- Job: joins the white covers of a serving robot's two uprights across the top, and dresses the gap behind the screen's housing.
- Datum: the middle of the arch. Heights run up its plane from the floor, depths run forward from it, in mm.
- Upright covers: end 111 either side at height 981, 95 deep, front face 47.5 forward.
- Dark front cover: face 46.5 forward, top at 977, with 3.4 mm holes at ±95, height 963. Notches 10 wide at ±111 reach down to 973.
- Screen housing: 166 wide, narrowing to 162 at its back, corners 30, fixed to the frame. Its back leans 6° to the arch; the lower rear edge is 54 forward at height 914, and the back almost touches the dark cover at the top.
- Nothing may be screwed from the front.
- Hands, wiping. 2,000 a year.

Because the housing leans, a wedge of daylight opens between its back and the dark cover, widest at the bottom. The collar fills that view with a cradle whose face stands 59.5 mm forward, about 5 mm past the housing's lower rear edge. The cut-out is 168 mm wide and the housing about 163 mm there, so it sits in it with some 2.5 mm a side and carries no load into it.

From the cradle a roof runs back over the dark cover and meets the upright covers. Its ends lean 0.6° to leave the mould, so the seams open from 0.5 mm at the back to 1.5 mm at the uprights' front face. It is one ABS moulding with 2.5 mm walls, in the uprights' white.

Two bosses at ±95 take tapping screws from behind, so none shows.

Under each end of the roof a tapered flange drops into the dark cover's notch. It gives the mould an edge that leans 3.2° to close on, where a level edge would make the steel rub.

The part in build123d (millimetres):

```python
"""Collar. The white crown and the cradle under the head, which is the screen's housing.

Drawn face up: x runs to the robot's left, y is the height up the arch, z the depth forward of its middle.
"""

import math
from build123d import *

SIDES = (1, -1)  # left, right
DRAFT = math.tan(math.radians(1))
SHUT_OFF = math.tan(math.radians(3.2))  # lean of an edge along which the halves of a mould shut on each other
SEAM = 0.5
LEG_D = 95
CROWN_X = 111
CROWN_Z = 981
DARK_WALL = 2.5
DARK_D = 93
COLLAR_PROUD, CHIN_Z, CHIN_X, COLLAR_SCREW = 12, 900, 86, (95, 963)
FLANGE_Z = 973.5  # a flange under each end of the crown deepens to this level at the front; the mould parts along its slanted edge
HEAD_W = 166
HEAD_R = 30


def both_sides(half):
    """An outline from its left half, which runs from the bottom up."""
    return [*half, *((-x, y, r) for x, y, r in half[::-1])]


def outline(corners, inset=0, z=0):
    """A face through corners (x, y, radius), set in by inset."""
    points, n = [Vector(x, y, z) for x, y, _ in corners], len(corners)
    hand = math.copysign(1, sum(points[k - 1].cross(points[k]).Z for k in range(n)))
    ends = []
    for k, p in enumerate(points):
        a, b = (p - points[k - 1]).normalized(), (points[(k + 1) % n] - p).normalized()
        p += Vector(-a.Y - b.Y, a.X + b.X) * (hand * inset / (1 + a.dot(b)))
        turn = math.atan2(a.cross(b).Z, a.dot(b)) * hand
        r = corners[k][2] and max(corners[k][2] - math.copysign(1, turn) * inset, 0.5)
        reach = r * math.tan(abs(turn) / 2)
        ends.append((p - a * reach, r and p + (b - a).normalized() * r * (1 / math.cos(turn / 2) - 1), p + b * reach))
    edges = []
    for k, (start, middle, end) in enumerate(ends):
        if (start - ends[k - 1][2]).length > 1e-6:
            edges.append(Edge.make_line(ends[k - 1][2], start))
        if corners[k][2]:
            edges.append(Edge.make_three_point_arc(start, middle, end))
    face = Face(Wire(edges))
    return face if face.normal_at().Z > 0 else -face


def oblong(width, length, radius, middle=(0, 0)):
    return [(middle[0] + i * width / 2, middle[1] + k * length / 2, radius) for i, k in ((1, -1), (1, 1), (-1, 1), (-1, -1))]


def skin(section, rows, wall=0):
    """A body lofted through rows (z, sizes..., reach of the rounding). With a wall it is the room inside, which runs past the open end at the first row."""
    line = [Vector(row[1], row[0]) for row in rows]
    ways, hand = [(b - a).normalized() for a, b in zip(line, line[1:])], math.copysign(1, rows[-1][0] - rows[0][0])
    mix = lambda a, b, t: tuple(u + (v - u) * t for u, v in zip(a, b))
    moved = []
    for k, row in enumerate(rows):
        a, b = ways[max(k - 1, 0)], ways[min(k, len(ways) - 1)]
        shift = Vector(-a.Y - b.Y, a.X + b.X) * (hand * wall / (1 + a.dot(b)))
        moved.append((row[0] + shift.Y, *(v + shift.X for v in row[1:-1])))
    bands, last = [], mix(moved[0], moved[1], -bool(wall) * 1.5 / math.dist(moved[0][:2], moved[1][:2]))
    for k in range(1, len(rows)):
        if not rows[k][-1]:
            bands, last = [*bands, [last, moved[k]]], moved[k]
            continue
        half = math.atan2(ways[k - 1].cross(ways[k]).Z, ways[k - 1].dot(ways[k])) / 2
        reach = max(rows[k][-1] - hand * wall * math.tan(half), 0.6)
        a, b = (mix(moved[k], moved[j], reach / math.dist(moved[k][:2], moved[j][:2])) for j in (k - 1, k + 1))
        weights = [((1 - t) ** 2, 2 * math.cos(half) * t * (1 - t), t * t) for t in (0, 0.2, 0.4, 0.6, 0.8, 1)]
        bands += [[last, a], [tuple(sum(w * v for w, v in zip(three, column)) / sum(three) for column in zip(a, moved[k], b)) for three in weights]]
        last = b
    bands = [band for band in bands if abs(band[0][0] - band[-1][0]) > 1e-6]
    faces = [section(*bands[0][0]), section(*bands[-1][-1])]
    for band in bands:
        faces += Shell.make_loft([section(*row).outer_wire() for row in band], ruled=len(band) == 2).faces()
    return Solid(Shell(faces)).fix()


def grown(corners):
    """The section for rows (z, growth, reach)."""
    return lambda z, growth: outline(corners, -growth, z)


def drafted(corners, z0, z1, grow=0, slope=DRAFT):
    """A prism that has its size at z0 and narrows toward z1."""
    return Solid.make_loft([outline(corners, -grow, z0).outer_wire(), outline(corners, slope * abs(z1 - z0) - grow, z1).outer_wire()], ruled=True)


def pin(x, y, z0, z1, d, slope=DRAFT):
    """A round boss or core pin that is d across at its tip z1 and widens toward z0."""
    height = abs(z1 - z0)
    place = Plane(origin=(x, y, z0), z_dir=(0, 0, z1 - z0))
    return Solid.make_cone(d / 2 + slope * height, d / 2, height, place) if slope else Solid.make_cylinder(d / 2, height, place)


def pilot(x, y, mouth, floor, d):
    """The cored hole for a thread-forming screw, d across half way down."""
    return pin(x, y, mouth + math.copysign(1, mouth - floor), floor, d - 0.6 * DRAFT * abs(mouth - floor), 0.6 * DRAFT)


def collar_body(wall=0):
    corners = both_sides([(CHIN_X, CHIN_Z - 0.6, 30), (CROWN_X - SEAM + 4, CROWN_Z + 0.4, 0)])
    face = LEG_D / 2 + COLLAR_PROUD
    with BuildPart() as body:
        add(skin(grown(corners), [(-LEG_D / 2, 0, 0), (face, -1.1, 4), (face, -12, 0)], wall))
        for side in SIDES:  # the ends, drafted 0.6 degrees, meet the upright covers
            split(bisect_by=Plane(origin=(side * (CROWN_X - SEAM - wall), 0, -LEG_D / 2), z_dir=(side, 0, 0.6 * DRAFT)), keep=Keep.BOTTOM)
    return body.part


def head_nest():
    return drafted(oblong(HEAD_W + 2, 200, HEAD_R, (0, 1013)), LEG_D / 2 + COLLAR_PROUD + 1, DARK_D / 2 - 0.3, 0.1, SHUT_OFF)


def behind_collar():
    """Where the dark covers lie, under the crown and its flanges."""
    front, back = DARK_D / 2 + 0.2, -DARK_D / 2 - 10
    side = outline([(800, front, 0), (FLANGE_Z, front, 0), (FLANGE_Z + SHUT_OFF * (front - back), back, 0), (800, back, 0)])
    return Solid.extrude(Plane.YZ.offset(-150) * side, (300, 0, 0))


yoke, face = DARK_D / 2, LEG_D / 2 + COLLAR_PROUD
with BuildPart() as collar:
    add(collar_body())
    add(collar_body(DARK_WALL), mode=Mode.SUBTRACT)
    add(behind_collar(), mode=Mode.SUBTRACT)
    add(head_nest(), mode=Mode.SUBTRACT)
    for side in SIDES:
        add(pin(side * COLLAR_SCREW[0], COLLAR_SCREW[1], face - 1, yoke, 6))
        add(pilot(side * COLLAR_SCREW[0], COLLAR_SCREW[1], yoke, face - DARK_WALL, 2.25), mode=Mode.SUBTRACT)

result = collar.part
```
